Eight identical spacers hold two levels apart in the base of a delivery robot. Take the top of the lower plate as datum. That plate is 4 mm steel with a 6.6 mm hole on each spacer's axis. The upper level starts at 92 mm. At four places it is a 2 mm aluminium tray with electronics; at the other four it is a 10 mm aluminium beam. Both have 6.6 mm holes on the same axes. The lower plate and the battery hang partly on these spacers: allow 200 N on one of them, pulling or pushing, for a jolt. A castor swings close by, so keep within 22 mm diameter. Technicians will undo both ends now and then. That makes 1,200 a year, used dry and indoors.

Only the length is critical, since it sets the two levels parallel. A round bar faced at both ends gives that in one simple turning job, so the pillar is 92 mm of 16 mm 6061-T6 bar.

The 6.6 mm holes call for M6. Each end is tapped 16 mm deep: a 16 mm screw through the 2 mm tray enters 14 mm and doesn't bottom. The same thread suits the steel plate and, with a 20 mm screw, the beam.

The load hardly matters. Round the thread there remain π/4 x (16² - 6²) = 173 mm², so 200 N makes 1.2 MPa. The 16 mm diameter gives a 5 mm wall round the thread and a broad seat, and leaves 3 mm all round within the permitted 22 mm. Both ends are alike, with 0.8 mm chamfers, so it can't be fitted upside down.

The model, in build123d:

```python
"""Pillar."""

from build123d import *

TIE_DEPTH = {6: 16, 8: 20}  # of the threads in the ends of bars
LOW = (Align.CENTER, Align.CENTER, Align.MIN)
HIGH = (Align.CENTER, Align.CENTER, Align.MAX)
PLATE_Z = 30
PLATE_T = 4
PLATE_TOP = PLATE_Z + PLATE_T
CASTOR_H = 126
PILLAR_D = 16
PILLAR_L = CASTOR_H - PLATE_TOP


def under(x, y, z):
    return Location((x, y, z), (180, 0, 0))


diameter = PILLAR_D
length = PILLAR_L
thread = 6

with BuildPart() as bar:
    Cylinder(diameter / 2, length, align=LOW)
    chamfer(bar.edges().filter_by(GeomType.CIRCLE), 0.8)
    with Locations((0, 0, length), under(0, 0, 0)):
        Cylinder(thread / 2, TIE_DEPTH[thread], align=HIGH, mode=Mode.SUBTRACT)

result = bar.part
```
